At the front of an autosampler's sliding arm, a tube 72 by 54 mm with 3.5 mm corner chamfers, this part closes the end and carries a syringe unit of 2 kg whose needle pushes with 20 N. From the middle of the lower edge, seen from the front, the tube has M3 threads at ±31.5 mm, 6.5 and 49.5 mm up; the syringe unit has M4 screws at (28.5, 16), (14, 6) and (-14, 6) and 3 mm pins at (0, 6) and (-12, 18), and seats flat. A ribbon with a plug of 31 by 8 mm comes out under the tube's roof, while a sensor flag 1 mm thick at (-8, 26.5) and (-8, 34.5) and a thin steel strip's end at (0, 35) are fixed to the back. We make 1,000 a year.

This face decides how square the syringe unit stands, so I mill it from 6061-T6 and cut face, window and all holes in one set-up. The back is then faced to thickness.

The outline follows the tube. A thickness of 5 mm gives the M4 screws six turns of thread and lets the tube's four M3 screws sink flush, so the syringe unit seats on a clear face. The M4 threads and the pin holes are countersunk, so no burr stands there under the unit and the pins find their holes. The three M3 threads open in the same face and would leave a burr there, so they are countersunk too, 4.2 mm wide. With two round holes at the pins' own 3 mm, an error of a few hundredths in the 17 mm between the pins would keep the unit off. So only the hole at (0, 6) is round, and the one at (-12, 18) is a slot 3.03 mm wide and 3.6 mm long that points to it.

The window is 50 by 11 mm and lies 40 to 51 mm up, close under the roof. The plug passes it end first, and 3 mm of plate remain above.

Three M3 threads take flag and strip from behind. They go right through, which is simple to tap; with the flag's 1 mm foot, a 5 mm screw ends 1 mm inside the front face.

CAD program (FreeCAD, mm):

```python
"""Nose plate. The face that the syringe unit bolts to."""

import math

import FreeCAD as App
import Part
from FreeCAD import Vector

M3 = 3
M4 = 4
M5 = 5
CLEAR = {M3: 3.4, M4: 4.5, M5: 5.5}
SINK = {M3: 6.8, M4: 9.0}
LEAD_IN = 0.3
SENSOR_EYE = 8.5
FLAG_PITCH = 8
FLAG_ASIDE = 8
FLAG_RISE = 12
FLAG_HOLES = [(FLAG_ASIDE, FLAG_RISE + k * FLAG_PITCH) for k in range(2)]
DOWEL_D = 3
DOWEL_SLOT, DOWEL_PLAY = 0.6, 0.03  # the second pin's slot: its travel and its play across
ARM_Z = 95
ARM_W = 72
ARM_H = 54
ARM_CHAMFER = 3.5
NOSE_T = 5
ARM_PORTS = [(x, z) for x in (-31.5, 31.5) for z in (6.5, 49.5)]
WINDOW_W, WINDOW_Z, WINDOW_R = 50, (40, 51), 2
HEAD_SCREWS, NOSE_SINK = [(-28.5, 16), (-14, 6), (14, 6)], 0.6
HEAD_PINS, STRIP_SCREW = [(0, 6), (12, 18)], (0, 35)  # head and flag holes are listed with x as seen from behind; NOSE_THREADS and NOSE_PINS turn them to the view from the front
Y_DECK_Z = 93.5
Y_WAY_H = 7.5
Y_FLAG_Z = Y_DECK_Z + Y_WAY_H + SENSOR_EYE


def span(u0, u1, v0, v1, radius):
    """A rectangle between two pairs of edges."""
    r = radius
    m = r * (1 - math.sqrt(0.5))  # from an edge to the middle of a corner's arc
    return Part.Face(Part.Wire([
        Part.LineSegment(Vector(u0 + r, v0, 0), Vector(u1 - r, v0, 0)).toShape(),
        Part.Arc(Vector(u1 - r, v0, 0), Vector(u1 - m, v0 + m, 0), Vector(u1, v0 + r, 0)).toShape(),
        Part.LineSegment(Vector(u1, v0 + r, 0), Vector(u1, v1 - r, 0)).toShape(),
        Part.Arc(Vector(u1, v1 - r, 0), Vector(u1 - m, v1 - m, 0), Vector(u1 - r, v1, 0)).toShape(),
        Part.LineSegment(Vector(u1 - r, v1, 0), Vector(u0 + r, v1, 0)).toShape(),
        Part.Arc(Vector(u0 + r, v1, 0), Vector(u0 + m, v1 - m, 0), Vector(u0, v1 - r, 0)).toShape(),
        Part.LineSegment(Vector(u0, v1 - r, 0), Vector(u0, v0 + r, 0)).toShape(),
        Part.Arc(Vector(u0, v0 + r, 0), Vector(u0 + m, v0 + m, 0), Vector(u0 + r, v0, 0)).toShape(),
    ]))


def arm_outline():
    w, h, c = ARM_W / 2, ARM_H, ARM_CHAMFER
    points = [(-w + c, 0), (w - c, 0), (w, c), (w, h - c),
              (w - c, h), (-w + c, h), (-w, h - c), (-w, c)]
    points.append(points[0])
    return Part.Face(Part.makePolygon([Vector(x, y, 0) for x, y in points]))


def sink_hole(x, z, thickness, radius, sink_radius):
    """The cutter of a through hole with a 90 degree countersink at the top."""
    depth = sink_radius - radius
    hole = Part.makeCylinder(radius, thickness, Vector(x, z, 0))
    return hole.fuse(Part.makeCone(radius, sink_radius, depth, Vector(x, z, thickness - depth)))


def arm_end(thickness):
    """A plate that closes the arm: z = 0 lies on the profile."""
    plate = arm_outline().extrude(Vector(0, 0, thickness))
    for x, z in ARM_PORTS:
        plate = plate.cut(sink_hole(x, z, thickness, CLEAR[M3] / 2, SINK[M3] / 2))
    return plate


NOSE_THREADS = {M4: [(-x, z) for x, z in HEAD_SCREWS],
                M3: [STRIP_SCREW, *[(-x, Y_FLAG_Z + y - ARM_Z) for x, y in FLAG_HOLES]]}
NOSE_PINS = [(-x, z) for x, z in HEAD_PINS]
ROUND_PIN, SLOT_PIN = [Vector(x, z, 0) for x, z in NOSE_PINS]
# The slot points to the round hole, so it squares the unit whatever the distance between the pins.
SLOT_DIR = (ROUND_PIN - SLOT_PIN).normalize()
PIN_SLOT_END = SLOT_PIN + SLOT_DIR * (DOWEL_SLOT / 2)
PIN_SLOT_START = SLOT_PIN - SLOT_DIR * (DOWEL_SLOT / 2)

p = arm_end(NOSE_T)
p = p.cut(span(-WINDOW_W / 2, WINDOW_W / 2, *WINDOW_Z, WINDOW_R).extrude(Vector(0, 0, NOSE_T)))

# The outline and the window get a lead-in; the ports' rims are full circles with a single vertex.
rims = [e for e in p.Edges if abs(e.CenterOfMass.z - NOSE_T) < 1e-4 and len(e.Vertexes) == 2]
p = p.makeChamfer(LEAD_IN, rims)

along = SLOT_DIR * ((DOWEL_D + DOWEL_PLAY) / 2)
across = Vector(-along.y, along.x, 0)
slot = Part.Face(Part.Wire([
    Part.LineSegment(PIN_SLOT_START - across, PIN_SLOT_END - across).toShape(),
    Part.Arc(PIN_SLOT_END - across, PIN_SLOT_END + along, PIN_SLOT_END + across).toShape(),
    Part.LineSegment(PIN_SLOT_END + across, PIN_SLOT_START + across).toShape(),
    Part.Arc(PIN_SLOT_START + across, PIN_SLOT_START - along, PIN_SLOT_START - across).toShape(),
]))
p = p.cut(slot.extrude(Vector(0, 0, NOSE_T)))

for d, places in (*NOSE_THREADS.items(), (DOWEL_D, NOSE_PINS)):  # a round countersink covers the slot's mouth too
    for x, z in places:
        p = p.cut(sink_hole(x, z, NOSE_T, d / 2, d / 2 + NOSE_SINK))

result = p
Part.show(result)
```
